- It links the drive bearing of an orbital shaker to the plate that carries the tray. The whole part moves round a circle of 3 mm diameter at up to 1,200 rpm, without rotating.
- Datum: underside of that plate, z = 0, on the bearing's axis.
- The plate is 1.5 mm thick, with four 4.8 mm holes on a 46 mm circle. M3 x 8 screws with 0.5 mm washers come from above.
- Ball bearing 15 x 32 x 9 mm, from z = -14 to -5. Only its outer ring may be touched.
- Below it, the drive's hub, 28 mm across, ends at z = -16.5.
- A rubber collar surrounds the drive. Allowing for the orbit, 72 mm diameter is free.
- Loads: 0.98 kg x 23.7 m/s² = 23 N sideways, turning with the shaft; 25 N down; 42 N up if someone lifts the machine by its tray.
- Every gram here must be counterbalanced.
- Yearly need: 2,000.

The carrier is part of the moving mass, so it is aluminium. Its 16.6 cm³ weigh 45 g; in steel they would weigh 130 g and add 0.085 x 23.7 = 2 N to what must be balanced.

It is turned, because a true bearing seat decides how well it works. The seat opens towards the mounting face, so both can be cut in one set-up, which keeps the tray level.

The side load turns while the outer ring stands still, and a loose ring would creep in its seat. The seat is therefore bored to 31.98 mm for a light press on the 32 mm ring. The wall round it is 4 mm.

A lip 1.5 mm thick lies under the ring and takes upward pull. Its 28 mm hole keeps it off the inner ring. A groove above the bearing takes a circlip, which carries the load downwards.

The flange is 56 mm across and 8 mm thick, and has four M3 threads. The screws engage by 8 - 1.5 - 0.5 = 6 mm, twice their diameter, which suits aluminium.

The model, in CadQuery:

```python
"""Carrier. The face under the spider, the plate that carries the tray, is z = 0."""

import cadquery as cq

BEARING_D = 32
BEARING_H = 9
BEARING_Z = 115.5
SEAT_FIT = BEARING_D - 0.02
BORE_GROOVE = (33.7, 1.3)
CARRIER_D, CARRIER_H, CARRIER_FLANGE, CARRIER_BOSS, CARRIER_LIP, CARRIER_SCREW_R = 56, 15.5, 8, 40, 28, 23
SPIDER_Z = 129.5

depth = SPIDER_Z - BEARING_Z
groove = (
    cq.Workplane("XY", origin=(0, 0, BEARING_H - depth))
    .circle(BORE_GROOVE[0] / 2)
    .extrude(BORE_GROOVE[1])
)
carrier = (
    cq.Workplane("XY")
    .circle(CARRIER_D / 2)
    .extrude(-CARRIER_FLANGE)
    .faces(">Z")
    .workplane()
    .circle(CARRIER_BOSS / 2)
    .extrude(-CARRIER_H)
    .faces(">Z")
    .workplane()
    .cboreHole(CARRIER_LIP, SEAT_FIT, depth)
    .faces(">Z")
    .edges()
    .chamfer(0.5)
    .cut(groove)
    .faces(">Z")
    .workplane(origin=(0, 0, 0))
    .polarArray(CARRIER_SCREW_R, 0, 360, 4)
    .hole(3)  # M3
)

result = carrier
```
